Two round glasses in a microscope head, a tube lens of 17 g and a dust window, each lie in a bore and need a ring to hold them down. Both glasses are 31 mm in diameter and must keep 26.5 mm clear for light; both bores are threaded M32 × 0.75 above the glass. Over the window, nothing may rise past the camera adapter's seat, 3.5 mm above the glass. The lens is taken out and refitted while its focus is being set, so the ring must come out easily from above. Bright metal near the beam would cause glare. We need 800 a year, the same ring for both places.

The threads and the light opening leave a ring 2.75 mm wide, so I turn it from aluminium and anodise it black against glare. Its 26.5 mm bore leaves the beam clear, and its lower face presses on the outer 2.25 mm of the glass. I make it 3.2 mm high and leave 0.3 mm of the height free for tolerances: with 0.1 mm each on the ring's height, the window's thickness and the depth of its bore, a ring of the full 3.5 mm could stand 0.3 mm above the adapter's seat and hold the adapter off it. At 3.2 mm the top comes level with the seat at worst. After the 0.5 mm lead chamfer that gives 2.7 mm of thread, 3.6 turns.

A screwdriver slot across so narrow a ring would cut into its thread. Two blind holes take a pin spanner instead, 1 mm across and 1.5 mm deep, opposite each other on a 14.4 mm radius. That puts them midway between bore and thread root, with about 0.6 mm of metal on either side.

CAD program (CadQuery, mm):

```python
"""Retainer."""

import cadquery as cq

APERTURE, CELL_D, RETAINER = 26.5, 32, 3.2  # ends 0.3 below the adapter's seat, for tolerances

result = (
    cq.Workplane("XY")
    .circle(CELL_D / 2)
    .extrude(RETAINER)
    .faces("<Z")
    .edges()
    .chamfer(0.5)
    .faces(">Z")
    .workplane()
    .hole(APERTURE)
    .faces(">Z")
    .workplane()
    .polarArray(14.4, 20, 360, 2)
    .hole(1, 1.5)
)
```
